We need the top cover of a pool robot. It closes the filter and swings up on a hinge at the tail, whose axis is at y −197.5, z 249.5. Measure from the floor, midway between the axles, y forward.

The body's seam below it is 320 mm wide and runs from y −212 to 221. On the centre line the seam is 245 high at y −210, 250 at −100, 244 at −4 and 206 at 173; at x ±160 it is 217, 236, 231 and 192.

A hinged liner hangs under the cover at x ±118: y −112, z 243 and y 60, z 230. A catch frame hangs at x ±32, y 134, z 233. The catch's button comes up through the cover, 60 wide at y 133, narrowing to 16 at y 164. A badge of 44 × 32 × 1.8 sits at y −163. The carrying handle's rear face is at y 208, and fingers need 28 mm in front of the cover.

Owners turn the machine over, so 140 N can rest on the cover. Sun and chlorine. Total height up to 310. Yearly need: 30,000.

Sun on a large visible face decides the material: ASA, which keeps its colour where ABS would chalk. It is injection moulded with a 3 mm skin.

A flat cover of this size would sag under 140 N. I raise a spine along the middle, about 140 mm wide at y −20 and 278 mm high there, and sink a shallow hollow on each side of it. The folds stiffen the skin without ribs that would show as sink marks. Upside down, the machine rests on the spine; that load is still to be tested.

Six bosses reach down to the liner's and catch frame's seats, with 2.3 mm pilot holes for 2.9 mm thread-forming screws, so no screw shows from outside. The button's opening clears it by 0.6 mm all round. The badge lies in a recess 1.2 mm deep, which guards its edge. As drawn, the recess is square to the spine's 10° slope, so its front wall overhangs by about 0.14 mm, and its sides, which close in toward the front, by about 0.03 mm. All three would catch in the mould; before the mould is cut, they and the corners between them must be turned about their feet, so that they open upward by 1° from the vertical. The front edge is cut back to about y 177 in the middle, which leaves some 30 mm for fingers behind the handle. The model still lacks the hinge at the tail.

The part in CadQuery (millimetres):

```python
"""Lid."""

import math
import cadquery as cq

SKIN = 3
DRAFT = 0.6  # degrees
FAR = 320  # cutters run out to here
SMALL = 2.9
DECK_X = 160
DECK = [(-260, 239, 204), (-210, 245, 217), (-154, 249, 231), (-100, 250, 236), (-4, 244, 231), (66, 231, 218), (110, 220, 204), (173, 206, 192), (214, 197, 187), (260, 186, 180)]
CROWN_X = (0, 60, 105, 140, 175)
CROWN = [(-230, 253, 249, 241, 231, 218), (-186, 259, 256, 249, 241, 228), (-111, 266, 264, 258, 251, 239), (-50, 267, 265, 260, 252, 240), (10, 265, 262, 257, 249, 236), (66, 257, 255, 250, 241, 225),
         (110, 247, 245, 242, 232, 211), (145, 235, 234, 231, 221, 201), (180, 219, 218, 216, 208, 192), (230, 194, 194, 193, 188, 177)]
CHANNEL_DEPTH = [(-230, 5.5, 5.5), (40, 5.5, 5.5), (110, 6.5, 9), (175, 8, 14), (230, 8, 14)]  # y, on the centre line, and at its bank
CHANNEL = [(0, -166), (52, -166), (66, -158), (85, -139), (90, -133), (93, -115), (100, -55), (106, 40), (106, 120), (98, 165), (92, 200), (90, 240), (60, 250), (0, 250)]
SPINE = [(-225, 80, 242, 255), (-186, 78, 246, 262.5), (-150, 73, 248, 269), (-90, 71, 248, 275), (-20, 70, 246, 278), (40, 67, 241, 276.5), (90, 61, 231, 270), (120, 54, 221, 261), (141, 46, 211, 252), (157, 36, 203, 239), (166, 26, 199, 225), (173, 12, 196, 205)]
HAND_HOLE = [(50, 177, 200), (91, 170.5, 12), (99, 225), (99, FAR)]
BADGE_Y = -163
BADGE_SINK = 1.2
BADGE = [(22, -16, 7), (15, 16, 7)]
BUTTON = [(30, 133, 5), (20, 157, 20), (8, 164, 12)]
BUTTON_GAP = 0.6
LATCH_TOP = 233
LATCH_SCREW = (32, 134)
LINER_SCREWS = [(118, -112, 243), (118, 60, 230)]  # and the height of the lid's boss
SHELL = [
    ((0, -212.5), (0, -217, 203), (0, -225, 183)),
    ((45, -211.5), (45, -216, 203), (47, -224, 183)),
    ((85, -206), (86, -213, 204), (92, -224, 182)),
    ((112, -200), (115, -209, 206), (130, -228, 176)),
    ((124, -184), (130, -191, 214), (161, -219, 177)),
    ((132, -155), (138, -160, 226), (169, -178, 202)),
    ((140, -112), (149, -112, 224), (172, -120, 209)),
    ((147, -66), (156, -64, 202), (172, -68, 182)),
    ((153, -20), (160, -22, 166), (172, -24, 146)),
    ((157, 20), (161.5, 12, 132), (169, 8, 116)),
    ((159, 50), (162, 44, 126), (162.6, 40, 112)),
    ((160, 90), (162.2, 90, 140), (162.8, 90, 120)),
    ((160, 135), (162.2, 135, 160), (162.8, 135, 130)),
    ((159, 178), (162, 192, 172), (163, 202, 150)),
    ((137, 203), (148, 217, 176), (156, 227, 156)),
    ((100, 215), (102, 230, 180), (104, 238, 162)),
    ((50, 220), (50, 235, 182), (50, 242, 164)),
    ((0, 221), (0, 236, 182), (0, 243, 164)),
]


def between(rows, at):
    """The row at a place, on curves through the given rows that never overshoot them."""
    k = max(0, min(len(rows) - 2, sum(r[0] <= at for r in rows) - 1))
    step = rows[k + 1][0] - rows[k][0]
    t = (at - rows[k][0]) / step

    def slope(j, i):
        rates = [(b[i] - a[i]) / (b[0] - a[0]) for a, b in zip(rows[max(j - 1, 0):j + 1], rows[max(j - 1, 0) + 1:j + 2])]
        return 2 * rates[0] * rates[-1] / (rates[0] + rates[-1]) if rates[0] * rates[-1] > 0 else 0

    return [(1 + 2 * t) * (1 - t) ** 2 * rows[k][i] + t * (1 - t) ** 2 * step * slope(k, i) + t * t * (3 - 2 * t) * rows[k + 1][i] + t * t * (t - 1) * step * slope(k + 1, i) for i in range(1, len(rows[0]))]


def steps(first, last, count):
    return [first + (last - first) * k / (count - 1) for k in range(count)]


def along(poles, per=2):
    """Points on the smooth curve that these poles pull, from the first to the last."""
    p = [cq.Vector(q) for q in poles]
    p = [p[0] * 2 - p[1], *p, p[-1] * 2 - p[-2]]
    weights = [((1 - t) ** 3, 3 * t**3 - 6 * t * t + 4, -3 * t**3 + 3 * t * t + 3 * t + 1, t**3) for t in steps(0, 1, per + 1)[:-1]]
    return [sum((q * (w / 6) for q, w in zip(p[k:k + 4], ws)), cq.Vector()) for k in range(len(p) - 3) for ws in weights] + [p[-2]]


def both_sides(half):
    """An outline that starts and ends on the centre line, with its mirror image."""
    half = [cq.Vector(p) for p in half]
    return half + [cq.Vector(-p.x, p.y, p.z) for p in half[-2:0:-1]]


def loop(poles):
    """The smooth closed curve that these poles pull."""
    n = len(poles)
    points = [(poles[k] + poles[(k + 1) % n] * 4 + poles[(k + 2) % n]) / 6 for k in range(n)]
    tangent = (poles[2] - poles[0]) / 2
    edge = cq.Edge.makeSpline(points + points[:1], tangents=[tangent, tangent], parameters=[float(k) for k in range(n + 1)], scale=False)
    return cq.Wire.assembleEdges([edge])


def grown(poles, by):
    """A counter-clockwise outline, moved outward in plan."""
    ways = [(poles[(k + 1) % len(poles)] - p).normalized() + (p - poles[k - 1]).normalized() for k, p in enumerate(poles)]
    return [p + cq.Vector(w.y, -w.x).normalized() * (by * min(2 / w.Length, 1.2)) for p, w in zip(poles, ways)]


def skin(stations, wall=0.0, count=12):
    """A smooth solid. Each station is a line of poles from its flat bottom to its flat top; they go round the right side from tail to nose. With wall: the room inside."""
    fine = list(zip(*(along(s, 30) for s in stations)))
    run = [0]
    for a, b in zip(fine, fine[1:]):
        run.append(run[-1] + sum((q - p).Length for p, q in zip(a, b)))
    rings = [both_sides(fine[min(sum(r < s for r in run), len(fine) - 1)]) for s in steps(0, run[-1], count)]  # at even steps: a loft through uneven ones bulges
    wires = []
    for k, ring in enumerate(rings):
        under, over = rings[max(k - 1, 0)], rings[min(k + 1, len(rings) - 1)]
        out = [(ring[(j + 1) % len(ring)] - ring[j - 1]).cross(over[j] - under[j]).normalized() for j in range(len(ring))]
        poles = [p - n * wall for p, n in zip(ring, out)]
        if k in (0, len(rings) - 1):
            up = (ring[len(ring) // 4] - ring[0]).cross(ring[len(ring) // 2] - ring[0]).normalized()
            poles = [p - up * ((p - ring[0]).dot(up) - (wall if k == 0 else -wall)) for p in poles]
        wires.append(loop(poles))
    return cq.Solid.makeLoft(wires)


def outline(points, z):
    """A closed outline of lines at a height; a third number rounds that corner."""
    corners = [(cq.Vector(p[0], p[1], z), p[2] if len(p) > 2 else 0) for p in points]
    ends = []
    for k, (p, r) in enumerate(corners):
        a, b = (corners[k - 1][0] - p).normalized(), (corners[(k + 1) % len(corners)][0] - p).normalized()
        half = math.acos(max(-1, min(1, a.dot(b)))) / 2
        ends.append([p + a * (r / math.tan(half)), p + (a + b).normalized() * (r / math.sin(half) - r), p + b * (r / math.tan(half))] if r else [p])
    edges = []
    for k, e in enumerate(ends):
        edges += [cq.Edge.makeThreePointArc(*e)] if len(e) == 3 else []
        edges.append(cq.Edge.makeLine(e[-1], ends[(k + 1) % len(ends)][0]))
    return cq.Wire.assembleEdges(edges)


def offset_points(points, by):
    """The corners of a counter-clockwise outline after its sides have moved outward."""
    moved = []
    for k, p in enumerate(points):
        a, b = (cq.Vector(*p[:2]) - cq.Vector(*points[k - 1][:2])).normalized(), (cq.Vector(*points[(k + 1) % len(points)][:2]) - cq.Vector(*p[:2])).normalized()
        shift = cq.Vector(a.y + b.y, -a.x - b.x) * (by / (1 + a.dot(b)))
        radius = [max(p[2] + by * math.copysign(1, a.cross(b).z), 0.4)] if len(p) > 2 and p[2] else []
        moved.append((p[0] + shift.x, p[1] + shift.y, *radius))
    return moved


def mirrored(half):
    """Corners of the right side, from tail to nose, and then those of the left."""
    return [*half, *((-p[0], *p[1:]) for p in reversed(half))]


def prism(points, start, end, draft=0.0):
    """An outline drawn up from start to end. With draft it narrows from start to end."""
    first = outline(points, start)
    if not draft:
        return cq.Solid.extrudeLinear(first, [], cq.Vector(0, 0, end - start))
    return cq.Solid.makeLoft([first, outline(offset_points(points, -abs(end - start) * math.tan(math.radians(draft))), end)], True)


def peg(at, d, start, end, draft=DRAFT):
    """A round boss or hole, d across at start, that narrows upward to end."""
    length = end - start
    return cq.Solid.makeCone(d / 2, d / 2 - length * math.tan(math.radians(draft)), length, cq.Vector(*at, start), cq.Vector(0, 0, 1))


def boss(at, screw, mouth, root):
    """A drafted boss with the pilot hole of a thread-forming screw."""
    return peg(at, 2 * screw, mouth, root, -DRAFT).cut(peg(at, round(0.8 * screw, 1), mouth, root, 0.5))


def pair(shape):
    return [shape, shape.mirror("YZ")]


def arched(sections, foot):
    """The solid under a surface that is given as lines of points across it."""
    wires = []
    for points in sections:
        a, b = cq.Vector(points[0]), cq.Vector(points[-1])
        top = cq.Edge.makeSpline([cq.Vector(p) for p in points], parameters=[p[0] * 1.0 for p in points])
        sides = cq.Wire.makePolygon([b, cq.Vector(b.x, b.y, foot), cq.Vector(a.x, a.y, foot), a])
        wires.append(cq.Wire.assembleEdges([top, *sides.Edges()]))
    return cq.Solid.makeLoft(wires)


def deck_z(x, y):
    middle, side = between(DECK, y)
    return middle + (side - middle) * (x / DECK_X) ** 2


def deck(drop=0.0):
    return arched([[(x, y, deck_z(x, y) - drop) for x in (-200, 0, 200)] for y in steps(DECK[0][0], DECK[-1][0], 14)], 60)


def crown_z(x, y):
    heights = between(CROWN, y)
    return between([(-CROWN_X[1], heights[1]), *zip(CROWN_X, heights)], abs(x))[0]


def channel_z(x, y):
    middle, bank = between(CHANNEL_DEPTH, y)
    return crown_z(x, y) - middle - (bank - middle) * (x / CROWN_X[2]) ** 2


def crown(drop=0.0, height=crown_z):
    return arched([[(x, y, height(x, y) - drop) for x in steps(-CROWN_X[-1], CROWN_X[-1], 9)] for y in steps(CROWN[0][0], CROWN[-1][0], 14)], 120)


def spine(wall=0.0):
    wires = []
    for t in steps(0, 1, 22):
        y = SPINE[0][0] + (SPINE[-1][0] - SPINE[0][0]) * (1 - (1 - t) ** 2 * 0.85 - (1 - t) * 0.15)
        half, foot, ridge = between(SPINE, y)
        fall = math.atan((between(SPINE, y - 0.5)[2] - between(SPINE, y + 0.5)[2]))
        half, high = half - wall, ridge - foot - wall * math.cos(fall)
        side = [(half, 0), (0.93 * half, 0.42 * high), (0.78 * half, 0.8 * high), (0.36 * half, high)]
        p = [cq.Vector(x, y - wall * math.sin(fall), foot + z) for x, z in side + [(-x, z) for x, z in reversed(side)]]
        # the smooth curve that these poles pull, from the first to the last
        points = [
            p[0],
            p[1] / 4 + p[2] * (7 / 12) + p[3] / 6,
            (p[2] + p[3] * 4 + p[4]) / 6,
            (p[3] + p[4] * 4 + p[5]) / 6,
            p[4] / 6 + p[5] * (7 / 12) + p[6] / 4,
            p[7],
        ]
        top = cq.Edge.makeSpline(points, tangents=[(p[1] - p[0]) * 3, (p[7] - p[6]) * 3], parameters=[0.0, 1.0, 2.0, 3.0, 4.0, 5.0], scale=False)
        down = cq.Vector(0, 0, -25 - wall)
        wires.append(cq.Wire.assembleEdges([top, *cq.Wire.makePolygon([p[-1], p[-1] + down, p[0] + down, p[0]]).Edges()]))
    return cq.Solid.makeLoft(wires)


def channel(wall=0.0):
    """The plan of the hollow on each side of the spine, with sloping banks."""
    poles = both_sides(CHANNEL)
    level = lambda by, z: loop([cq.Vector(p.x, p.y, z(p)) for p in grown(poles, by + 0.45 * wall)])
    at = lambda height, rise: lambda p: height(p.x, min(p.y, CROWN[-1][0])) + rise - wall
    return cq.Solid.makeLoft([level(-10, lambda p: 150), level(-9, at(channel_z, -3)), level(4, at(crown_z, 4)), level(5, lambda p: 300)], True)


def lid_rim(wall=0.0):
    """The lid's edge, which rolls in toward the crown."""
    stations = []
    for (x, y), _, _ in SHELL:
        y = max(y, min(y + 3.5, -197))
        at = lambda inward, z: (x * (1 - inward / 150), y * (1 - inward / 170), z)
        z = deck_z(x, y)
        stations.append([at(-6, 168), at(-3, z - 12), at(0, z), at(2.5, z + 9), at(8, z + 16), at(17, z + 24), at(22, 288)])
    return skin(stations, wall, 26)


def lid_body(wall=0.0):
    hollow = cq.Workplane(obj=channel(wall)).cut(crown(wall, channel_z))
    return cq.Workplane(obj=crown(wall)).cut(hollow).union(spine(wall)).intersect(lid_rim(wall))


def hand_hole(wall=0.0):
    """Its rim leans in toward the top, like the lid's edge."""
    return prism(offset_points(mirrored(HAND_HOLE), wall - 1.3), 185, 235, draft=-5)


def button_plan(gap=0.0):
    return prism(offset_points(mirrored(BUTTON), gap + 0.2), 215, 270, draft=DRAFT)


def badge_place():
    ridge = lambda y: between(SPINE, y)[2]
    return cq.Location((0, BADGE_Y, ridge(BADGE_Y) - 0.2 - BADGE_SINK), (math.degrees(math.atan((ridge(BADGE_Y + 10) - ridge(BADGE_Y - 10)) / 20)), 0, 0))


def lid_room():
    bosses = [*(b for *at, z in LINER_SCREWS for b in pair(boss(at, SMALL, z, 265))), *pair(boss(LATCH_SCREW, SMALL, LATCH_TOP, 265))]
    return lid_body(SKIN).val().cut(hand_hole(SKIN), *bosses)


def badge_seat():
    return prism(offset_points(mirrored(BADGE), 0.2), 0, 10).moved(badge_place())


lid = (
    lid_body()
    .cut(deck())
    .cut(hand_hole())
    .cut(cq.Workplane(obj=lid_room()))
    .cut(button_plan(BUTTON_GAP))
    .cut(badge_seat())
)

result = lid
```
